- In a spring-applied brake, this part clamps a lined disc when power is off and is pulled clear by a ring magnet when power is on.
- Datum: the disc's lining, z = 0. The magnet's face is at z = 2.2; a stroke of about 0.2 mm must remain.
- Disc: 58.4 mm across. The part must not turn with it. Torque on this face is up to 1.5 N m.
- Magnet poles: 36 to 42 mm and 54 to 72 mm in diameter, sending about 0.5 mWb through the part.
- Six springs, 5 mm across, push with 24 N each at 32 mm radius, at 15 degrees and every 60 from there.
- Three fixed posts, 5 mm across, at 32 mm radius, at 30, 150 and 270 degrees.
- Shaft through the middle: 29.8 mm; from z = 1.2 up it carries a hub of 34 mm that turns with it. Surrounding bore: 75 mm. 600 a year.

It must carry flux, lie flat and slide. Mild steel does the first cheaply. All the flux crosses the 42 mm circle: 0.5 mWb / (π x 42 x 2 mm²) = 1.9 T, close to saturation. A 1.5 mm sheet would need 2.5 T, which the steel cannot carry, so it is 2 mm thick.

The ring is 72 mm outside and 36 mm inside, matching the poles. Three open notches, 5.6 mm wide, ride on the posts with 0.3 mm to spare on each side. They stop the ring from turning, and each takes about 1.5 N m / 32 mm / 3 = 16 N.

After laser cutting, both faces are ground and the thickness is held within 0.01 mm, since any error goes straight into the 0.2 mm stroke. The part is blackened, with the braking face left bare and dry.

CAD program (CadQuery, mm):

```python
"""Armature. The disc's lining, z = 0 in the brief, lies at z = 63.8 here."""

import cadquery as cq

PLATE_Z = 60.3
PLATE_T = 2
DISC_T = 1.5
ARMATURE_T = 2
DISC_Z = PLATE_Z + PLATE_T
ARMATURE_Z = DISC_Z + DISC_T
BRAKE_D = 72
BRAKE_BORE = 36
BRAKE_R = 32
POST_ANGLES = (30, 150, 270)
POST_D = 5
POST_PLAY = 0.6

armature = (
    cq.Workplane("XY", origin=(0, 0, ARMATURE_Z))
    .circle(BRAKE_D / 2)
    .circle(BRAKE_BORE / 2)
    .extrude(ARMATURE_T)
    # Three notches ride on the posts and take the braking torque.
    .polarArray(BRAKE_R + POST_D, POST_ANGLES[0], 360, len(POST_ANGLES))
    .slot2D(2 * POST_D + POST_D + POST_PLAY, POST_D + POST_PLAY)
    .cutBlind(ARMATURE_T)
)

result = armature
```
